Wanted: a pin that serves two doors at once, the one above it and the one below. It stands in a 2 mm steel leaf with a 5 mm hole; take the leaf's upper face as datum. The upper door has a plastic bush with a 5.1 mm bore and a 9 mm end face, and should rest 1 mm above the datum. The lower door has the same bush, starting 3 mm below the datum. Both bores are at least 18 mm deep. The doors are hung one by one: the upper one is lowered on to the pin, half blind, by one person, and must lift off again for repair within about 20 mm. A hand on the open door pushes the pin sideways with 80 N. The area is wiped with disinfectant. 300 a year.

The pin has to carry one door, steady another and let both be lifted off, so nothing fixes it: it drops into the leaf and a collar stops it. The collar is 8 mm across and 1 mm thick, which sets the upper door's height and gives its bush a face to turn on.

A 4.9 mm shank runs freely in both the 5 mm eye and the 5.1 mm bores. It reaches 15 mm each way from the collar. Above, that is all in the bush, and the door still lifts off within 20 mm. Below, 12 mm enters the lower bush. The last 3 mm at each end tapers to 3.3 mm, so the door finds the pin by feel.

With 80 N at mid-bush, 8.5 mm above the leaf, the shank sees 680 N mm on 11.6 mm³, or 59 MPa. It is turned from 303 stainless bar, which cuts well and needs no plating. Both ends are alike.

CAD program (CadQuery, mm):

```python
"""Hinge pin. Its collar lies on a leaf and carries the door above; its lower end steadies the door below.
z = 0 is the collar's middle, 0.5 above the leaf's upper face."""

import cadquery as cq

PIN_D, PIN_COLLAR, PIN_L, PIN_TIP = 4.9, (8, 1), 15, (3.3, 3)


def pin_end(length):
    """From the collar's middle outward; a long end has a tapered tip, which finds the bush."""
    r, (across, high) = PIN_D / 2, PIN_COLLAR
    end, (tip, taper) = high / 2 + length, PIN_TIP if length == PIN_L else (PIN_D - 0.6, 0.3)
    return [(across / 2, high / 2), (r, high / 2), (r, end - taper), (tip / 2, end), (0, end)]


profile = [(r, -z) for r, z in pin_end(PIN_L)[::-1]] + pin_end(PIN_L)

result = cq.Workplane("XZ").polyline(profile).close().revolve(360, (0, 0), (0, 1))
```
